The shaft turns an injector valve's rotor seal and carries the syringe needle's way. Lengths run from its front end; angles clockwise from the top, seen from that end.

- Knob: 9 mm bore, M4 set screws at 180° and 270°, 2.5 mm back; it also slides 2 mm rearward.
- Bearing and spring washers, 9 and 9.2 mm bore, 18 mm washer diameter, push rearward at 30 mm with 2 kN.
- A 4 x 10 mm stop pin at 33.25 mm, 120°, reaches radius 12.5 mm and takes 630 N at radius 10.95 mm.
- Housing bore: 20 mm from 29 to 37 mm, then 18 mm.
- A 14 mm bore bearing ring and seal, together 6.7 mm long, end before 43.5 mm.
- There the rotor seal sits, driven by four 2 x 6 mm pins standing 3 mm out, radius 5 mm, from 45° every 90°.
- Needle way, 2.3 mm off axis at 0°: 3 mm guide to 11.2 mm; 1.59 mm tube from 6 mm to the rear; 2.8 mm spring seated at 27.5 mm.
- 3,000 a year.

Three diameters follow from the neighbours: an 8.96 mm stem, a 19 mm head from 30 to 36.5 mm, and a 13.96 mm neck. The head seats the 18 mm washers fully and stops 0.5 mm short of the narrower housing bore, so the springs can follow wear. The 7 mm neck is longer than its two rings, and the thrust therefore bypasses them.

The shaft is turned from 303 stainless and its rear end is ground. The needle way is drilled from both ends: 3 mm wide for 13 mm at the front and 16 mm at the rear, with 2 mm between. The rear step is the spring's seat.

The stop pin sits 7 mm deep in the head. Loaded 1.45 mm outside it, the pin bends at 630 x 1.45 / 6.28 = 145 MPa.

Two flats, 3.8 mm from the axis, are 7 mm long, so the set screws stay on them when the knob slides. The thinnest wall, beside the 3 mm bore, is 0.7 mm.

CAD program (CadQuery, mm):

```python
"""Shaft."""

from math import cos, radians, sin
import cadquery as cq

EDGE = 0.3
SLIP = 0.04
GRIP = 0.02  # interference of the stop pin in its reamed hole
REAM_ROOM = 0.6
HUB_HOLES = (90, 180, 270)
SHAFT_D = 9
STEM_L = 30
HEAD_D, HEAD_L, NECK_D, NECK_L = 19, 6.5, 14, 7
SHAFT_L = STEM_L + HEAD_L + NECK_L
FLATS, FLAT_AT, FLAT_L = HUB_HOLES[1:], 3.8, 7
STOP_PIN_AT, STOP_PIN_D, STOP_PIN_L, STOP_PIN_TIP = 120, 4, 10, 12.5
STOP_PIN_DEPTH = HEAD_D / 2 - STOP_PIN_TIP + STOP_PIN_L + REAM_ROOM
PORT_R = 2.3
PIN_D = 2
SEAL_PIN_R, SEAL_PINS = 5, (45, 135, 225, 315)
SEAL_PIN_IN = 3
WAY_D, WAY_END_D, WAY_FRONT, WAY_REAR = 2, 3, 13, 16  # the shaft's off-centre bore


def polar(radius, *angles):
    return [(radius * cos(radians(a)), radius * sin(radians(a))) for a in angles]


WAY = [(PORT_R, 0)]


def drill(d, points, z0, z1):
    """The holes along z, as a tool to cut with."""
    return cq.Workplane("XY", origin=(0, 0, z0)).pushPoints(points).circle(d / 2).extrude(z1 - z0)


stem, neck, shoulder = (SHAFT_D - SLIP) / 2, (NECK_D - SLIP) / 2, STEM_L + HEAD_L
shaft = (
    cq.Workplane("XY").circle(stem).extrude(STEM_L)
    .faces("<Z").edges().chamfer(EDGE)
)
head = (
    cq.Workplane("XY", origin=(0, 0, STEM_L)).circle(HEAD_D / 2).extrude(HEAD_L)
    .faces(">Z").edges().chamfer(EDGE)
)
collar = (
    cq.Workplane("XY", origin=(0, 0, shoulder)).circle(neck).extrude(NECK_L)
    .faces(">Z").edges().chamfer(EDGE)
)
shaft = shaft.union(head).union(collar)

for a in FLATS:
    flat = (
        cq.Workplane("XY")
        .box(SHAFT_D, SHAFT_D, FLAT_L, centered=(False, True, False))
        .translate((FLAT_AT, 0, 0))
        .rotate((0, 0, 0), (0, 0, 1), a)
    )
    shaft = shaft.cut(flat)

stop_pin_hole = (
    cq.Workplane("YZ", origin=(HEAD_D / 2, 0, STEM_L + HEAD_L / 2))
    .circle((STOP_PIN_D - GRIP) / 2)
    .extrude(-STOP_PIN_DEPTH)
    .rotate((0, 0, 0), (0, 0, 1), STOP_PIN_AT)
)
shaft = (
    shaft
    .cut(drill(WAY_D, WAY, 0, SHAFT_L))
    .cut(drill(WAY_END_D, WAY, 0, WAY_FRONT))
    .cut(drill(WAY_END_D, WAY, SHAFT_L - WAY_REAR, SHAFT_L))
    .cut(drill(PIN_D, polar(SEAL_PIN_R, *SEAL_PINS), SHAFT_L - SEAL_PIN_IN - REAM_ROOM, SHAFT_L))
    .cut(stop_pin_hole)
)

result = shaft
```
